Door for a vacuum chamber with a 450 x 380 mm mouth; 60 a year. Air presses it onto a flat aluminium flange, metal to metal, with 20 kN. Oxygen plasma burns inside, and the inner face carries radio-frequency current to the flange.

Datum: door centre, seen from outside.
- Seal: 6 mm FKM O-ring on a 484 x 414 path, R30. It must stay in the opened door.
- Window: glass 130 x 10 on a 115 x 3.5 O-ring, with a 1 mm cushion and 0.3 mm mesh above; 110 clear. Its ring takes six M5 on 145.
- Hinge leaves at x 230, y ±140: four M8 each, on 44 x 70.
- Latch at x −247.5: four M5 on 21 x 44.
- Sensor flag on the top edge, y 267.5: two M5 at x −190 and −210, 16 from the inner face.
- Conduit elbow M20 at x 142, y −170, in a well 16 deep with an M4 earth screw below.
- Width limits: x −276 to 275.

With a bare inner face needed for the current, and weight hanging on hinges, I mill this from 6061-T6 plate, 545 x 535 x 30.

A solid 30 mm plate over the mouth bends about 0.07 mm and sees 6 MPa. The thinned rim round the window is stressed several times higher, still far below yield. The thickness also keeps every thread blind: the elbow's well and the earth screw's hole reach 25.3 mm, leaving 4.7 mm of metal against the vacuum.

The seal sits in a dovetail whose 5.6 mm mouth is narrower than the cord, so it can't fall out. At 4.6 mm deep it gives 23% squeeze. A 12 mm pocket in the lower run lets the dovetail cutter in and vents the groove.

The window seat is 11.6 mm deep: glass, cushion and mesh, plus 0.3 mm so that the glass floats on its O-ring. The outside is anodised; inner face, window seat and earth contacts are masked. So is the land under the window's ring, out to 175 mm across: the mesh screens the radio frequency and reaches the door only through that ring, whose underside must be bare too.

The part in CadQuery (millimetres):

```python
"""Chamber door."""

import math
import cadquery as cq

PITCH = {4: 0.7, 5: 0.8, 8: 1.25, 20: 1.5}  # M20 is the conduit thread of EN 60423
CORE = {4: 3.3, 5: 4.2, 8: 6.8, 20: 18.5}
LEAD_IN = 0.5  # at the mouth of a seat
AXIS_Z = 972  # centre of chamber, door and viewport
DOOR_W, DOOR_H, DOOR_R, DOOR_BEVEL = 545, 535, 38, 2
DOOR_T = 30
CORD_W = 484
CORD_H = 414
CORD_R = 30
GROOVE_MOUTH, GROOVE_DEEP, GROOVE_ANGLE = 5.6, 4.6, 60  # dovetail, 23% squeeze
GROOVE_FLOOR = GROOVE_MOUTH + 2 * GROOVE_DEEP / math.tan(math.radians(GROOVE_ANGLE))
GROOVE_ENTRY, GROOVE_ENTRY_AT = 12, (0, -CORD_H / 2, -DOOR_T)  # the cutter's way in, which also vents the groove
VIEW_D = 110
RING_PCD = 145
RING_T = 14
GLASS_D, GLASS_T, CUSHION_T, MESH_T = 130, 10, 1, 0.3
GLASS_FLOAT = 0.3  # the glass lies on its O-ring, clear of the metal
GLASS_SEAT_D, GLASS_SEAT = GLASS_D + 1, GLASS_FLOAT + GLASS_T + CUSHION_T + MESH_T
GLASS_RING, GLASS_CORD = 115, 3.5
RING_SCREWS = cq.Workplane("XY", origin=(0, 0, RING_T - 5)).polarArray(RING_PCD / 2, 0, 360, 6)
FLAG_X = -200
FLAG_T = 5
FLAG_SCREWS = cq.Workplane("ZX", origin=(FLAG_X, DOOR_H / 2 + FLAG_T, 16 - DOOR_T)).pushPoints([(0, -10), (0, 10)])
ELBOW_WELL = 16
ELBOW_X, ELBOW_Y, ELBOW_TURN = 142, 802 - AXIS_Z, math.radians(24)
ELBOW_SEAT = cq.Workplane("XY").pushPoints([(ELBOW_X, ELBOW_Y)])
BOND_OFF, BOND_THREAD = 3, 7.2  # the door's screw stands off centre, so that the tag beside it rises into the elbow's bore
BOND_SEAT = cq.Workplane("XY", origin=(0, 0, -ELBOW_WELL)).pushPoints(  # bare metal, for the earth lead of the door
    [(ELBOW_X - BOND_OFF * math.sin(ELBOW_TURN), ELBOW_Y + BOND_OFF * math.cos(ELBOW_TURN))]
)
HINGE_PITCH = 280
DOOR_PIN_X = 230
LEAF_T = 8
LEAF_SCREWS = cq.Workplane("XY", origin=(DOOR_PIN_X, 0, LEAF_T)).pushPoints(
    [(x, hinge + y) for hinge in (-HINGE_PITCH / 2, HINGE_PITCH / 2) for x in (-22, 22) for y in (-35, 35)]
)
LATCH_W = 50
LATCH_T = 5
LATCH_SCREWS = cq.Workplane("XY", origin=(-DOOR_W / 2 + LATCH_W / 2, 0, LATCH_T)).rarray(21, 44, 2, 2)


def tap(body, d, places, deep, run_on=3):
    """Blind threads; the core hole runs on by so many pitches."""
    thread = places.circle(d / 2).extrude(-deep)
    core = places.circle(CORE[d] / 2).extrude(-(deep + run_on * PITCH[d]))
    return body.cut(thread).cut(core)


def ring_seat(bore, cord, gap=0):
    """Inner diameter, width and depth of a face groove for vacuum: the O-ring lies on its inner wall and is squeezed by 23%."""
    return bore, round(1.35 * cord, 1), round(0.77 * cord - gap, 1)


def seal_path(z):
    x, y, r = CORD_W / 2, CORD_H / 2, CORD_R
    return (
        cq.Workplane("XY", origin=(0, 0, z))
        .moveTo(r - x, -y)
        .lineTo(x - r, -y)
        .tangentArcPoint((x, r - y), relative=False)
        .lineTo(x, y - r)
        .tangentArcPoint((x - r, y), relative=False)
        .lineTo(r - x, y)
        .tangentArcPoint((-x, y - r), relative=False)
        .lineTo(-x, r - y)
        .tangentArcPoint((r - x, -y), relative=False)
        .close()
    )


door = (
    cq.Workplane("XY")
    .rect(DOOR_W, DOOR_H)
    .extrude(-DOOR_T)
    .edges("|Z")
    .fillet(DOOR_R)
    .faces(">Z")
    .chamfer(DOOR_BEVEL)
)

dovetail = [(-GROOVE_MOUTH / 2, 0), (GROOVE_MOUTH / 2, 0), (GROOVE_FLOOR / 2, GROOVE_DEEP), (-GROOVE_FLOOR / 2, GROOVE_DEEP)]
groove = (
    cq.Workplane("YZ", origin=(CORD_R - CORD_W / 2, -CORD_H / 2, -DOOR_T))
    .polyline(dovetail)
    .close()
    .sweep(seal_path(-DOOR_T))
)
entry = cq.Workplane("XY", origin=GROOVE_ENTRY_AT).circle(GROOVE_ENTRY / 2).extrude(GROOVE_DEEP)
door = door.cut(groove).cut(entry)

door = (
    door.faces(">Z")
    .workplane(origin=(0, 0, 0))
    .cboreHole(VIEW_D, GLASS_SEAT_D, GLASS_SEAT)
    .faces(">Z")
    .edges(cq.selectors.RadiusNthSelector(-1))
    .chamfer(LEAD_IN)
)
inner, wide, deep = ring_seat(GLASS_RING, GLASS_CORD, GLASS_FLOAT)
door = door.cut(
    cq.Workplane("XY", origin=(0, 0, -GLASS_SEAT)).circle(inner / 2 + wide).circle(inner / 2).extrude(-deep)
)

door = tap(door, 5, RING_SCREWS, 22)
door = tap(door, 8, LEAF_SCREWS, 22)
door = tap(door, 5, LATCH_SCREWS, 18)
door = tap(door, 5, FLAG_SCREWS, 18)
door = tap(door, 20, ELBOW_SEAT, ELBOW_WELL - 1.6 * PITCH[20], run_on=1.6)
door = tap(door, 4, BOND_SEAT, BOND_THREAD)

result = door
```
